We need the chamber that joins the inlet, outlet and actuator of a right-angle vacuum valve. Measure z from its outer bottom face.

- Bottom: a seat plate, 32 mm in diameter, stands in it on the main axis. Its foot is at z = 0 and has a rim 33 mm across and 0.8 mm high.
- Top: a flange with a socket 42.5 mm across and 2 mm deep; the socket's floor is at z = 39.5.
- Side: a round collar, 30.4 mm across, its axis square to the main axis at z = 19. Its inner end is cut to a 39.2 mm cylinder about the main axis.
- Inside, the lower face of a 32 mm poppet moves between z = 7.5 and 22.5, and gas must pass round it.

The seat is pressed down with up to 170 N. Outside is atmosphere; inside is vacuum to 1.3e-9 mbar, with bakes at 150 °C. All joints must be leak-tight and trap no gas. We build 1,500 a year.

The chamber has to join three neighbours without leaks, so I make it in 304 stainless, which welds and bakes well. It is a cup turned from hollow bar. Floor and wall are one piece, which avoids a ring weld beside the large side opening.

The bore is 39.2 mm, in line with the collar, and leaves 3.6 mm round the poppet. The outside is 42.4 mm, 0.1 mm under the socket. The resulting 1.6 mm wall carries 170 N over about 150 mm² where the side opening is widest, about 1.1 MPa.

The floor is also 1.6 mm thick, so a weld can run right through it. A 33.1 × 0.8 mm step takes the seat plate's rim and sets its height; above it the hole is 32.1 mm.

The side opening is milled to 30.5 mm. It stops 3.75 mm above the bottom and 3.25 mm below the flange, which leaves whole metal between the welds. The outer bottom edge is rounded by 2 mm.

CAD program (FreeCAD, mm):

```python
"""Shell."""

import FreeCAD as App
import Part
from FreeCAD import Vector

PLAY = 0.1
REACH = 51.5  # from the crossing of the axes to each port face
SHELL_D, SHELL_BORE, SHELL_ROUND = 42.4, 39.2, 2
COLLAR_D = 30.4
FLOOR_T = 1.6
SHELL_SOCKET = 2
SEAT_D = 32
SEAT_RIM_D = 33
SEAT_RIM = 0.8
SHELL_AT, BODY_FLANGE_AT = 32.5, 70
SHELL_LENGTH, SHELL_PORT_Z = BODY_FLANGE_AT + SHELL_SOCKET - SHELL_AT, REACH - SHELL_AT


def circles(piece, *wanted):
    """The circular edges at these (diameter, height) places."""
    return [e for e in piece.Edges if isinstance(e.Curve, Part.Circle) for d, z in wanted
            if abs(2 * e.Curve.Radius - d) < 0.01 and (e.Curve.Center - Vector(0, 0, z)).Length < 0.01]


p = Part.makeCylinder(SHELL_D / 2, SHELL_LENGTH)
p = p.makeFillet(SHELL_ROUND, circles(p, (SHELL_D, 0)))
p = p.cut(Part.makeCylinder((SEAT_D + PLAY) / 2, SHELL_LENGTH))
p = p.cut(Part.makeCylinder(SHELL_BORE / 2, SHELL_LENGTH, Vector(0, 0, FLOOR_T)))
p = p.cut(Part.makeCylinder((SEAT_RIM_D + PLAY) / 2, SEAT_RIM))  # locates the seat plate
p = p.cut(Part.makeCylinder((COLLAR_D + PLAY) / 2, SHELL_D, Vector(0, 0, SHELL_PORT_Z), Vector(0, -1, 0)))

result = p.removeSplitter()
Part.show(result)
```
